Design the foot of a movable air clamp, please. It stands on a flat table with T-slots 97 apart, and two M6 screws with slot nuts hold it. Users must be able to set the clamp along the slots or across them, and shift it by 100 without moving the nuts.

On the foot is welded a U-shaped bracket of 3 mm steel, 70 wide outside. Its closed back stands at x 0 and its arms reach to x 54. The cylinder and its cover lie behind the bracket, to x −76, and are 73 wide. The clamp's tip presses the sheet at x 114 with 230 N.

Spatter and knocks are normal. Eight clamps go on each machine, so 480 a year.

The tip's reaction lifts the clamp in front, so the foot has to hold it down from behind. With the screws at x 0 and the rear edge at x −80, the edge bears 230 x 114 / 80 = 328 N and the two screws pull 558 N together.

It is a flat S235 plate of 160 x 116 x 5 mm, laser cut and weldable to the bracket. At the screws the moment is 328 x 0.08 = 26 N m. Across the 103 mm left beside the slots, that gives about 61 MPa. With the screws at the rear ends of the slots it rises to about 94 MPa, still well below yield.

Two long slots, 130 x 6.6 mm, lie 97 mm apart. Set one way, each screw sits in its own T-slot; turned by 90°, both sit in the same one. Either way the clamp shifts 123 mm. The slots run 48.5 mm from the middle, so a 10 mm screw head clears the cover by 7 mm. Corners are rounded to 5 mm for hands and cables.

The model, in CadQuery:

```python
"""Clamp base."""

import cadquery as cq

CLEAR = {3: 3.4, 4: 4.5, 5: 5.5, 6: 6.6, 8: 9}
STRIP_PITCH = 97
CLAMP_BASE_T = 5

result = (
    cq.Workplane("XY")
    .rect(160, 116)
    .extrude(CLAMP_BASE_T)
    .edges("|Z")
    .fillet(5)
    .cut(
        cq.Workplane("XY")
        .pushPoints([(0, -STRIP_PITCH / 2), (0, STRIP_PITCH / 2)])
        .slot2D(130, CLEAR[6])
        .extrude(CLAMP_BASE_T)
    )
)
```
